The stick of a toy excavator is a pair of flat side plates, 3 mm thick. We need the cross piece that joins them; two go into each stick, so 3,000 a year.

The inner faces must stay 11 mm apart: a plunger eye 10.4 mm long turns between the plates at the tail, and the stick's pivot end turns inside a boom with an 18 mm gap.

Each plate has a slot 8.2 × 3.05 mm, standing across the stick on its centreline, 18 mm and 106 mm from the pivot. The plates are about 26 and 21 mm deep there. Along the stick, keep within 3 mm of the slot's middle.

The ram pushes on the tail with up to 40 N, and the bucket catches sideways. The plates must not rack.

The 11 mm gap is what matters, so it is set by shoulders and not by glue. The piece is 11 mm between shoulders, with a tab 8 mm wide and 3 mm long at each side. The tabs end flush with the plates' outer faces, and the stick is 11 + 2 × 3 = 17 mm wide, for the boom's 18 mm gap.

Its depth is 16 mm, twice the tab's width. The extra 4 mm above and below the tab gives a long shoulder that keeps the plates square when the bucket catches on one side. At the shallower place it still lies about 2 mm inside the stick's edges.

Three-millimetre MDF, cut by laser, suits the slot and the room along the stick. A 0.4 mm lead-in helps the tabs find their slots, and PVA on tabs and shoulders makes the joint.

The part in CadQuery (millimetres):

```python
"""Stick spacer."""

import cadquery as cq

T = 3
SMALL_TAB = 8
TAB_LEAD = 0.4
STICK_GAP = 11
SPACER_DEPTH = 16


def tabbed(depth, gap, tab):
    """A cross plate between two side plates, with a shouldered tab through each."""
    tabs = cq.Workplane("XY").box(tab, gap + 2 * T, T).edges("|Z").chamfer(TAB_LEAD)
    return cq.Workplane("XY").box(depth, gap, T).union(tabs)


spacer = tabbed(SPACER_DEPTH, STICK_GAP, SMALL_TAB)

result = spacer
```
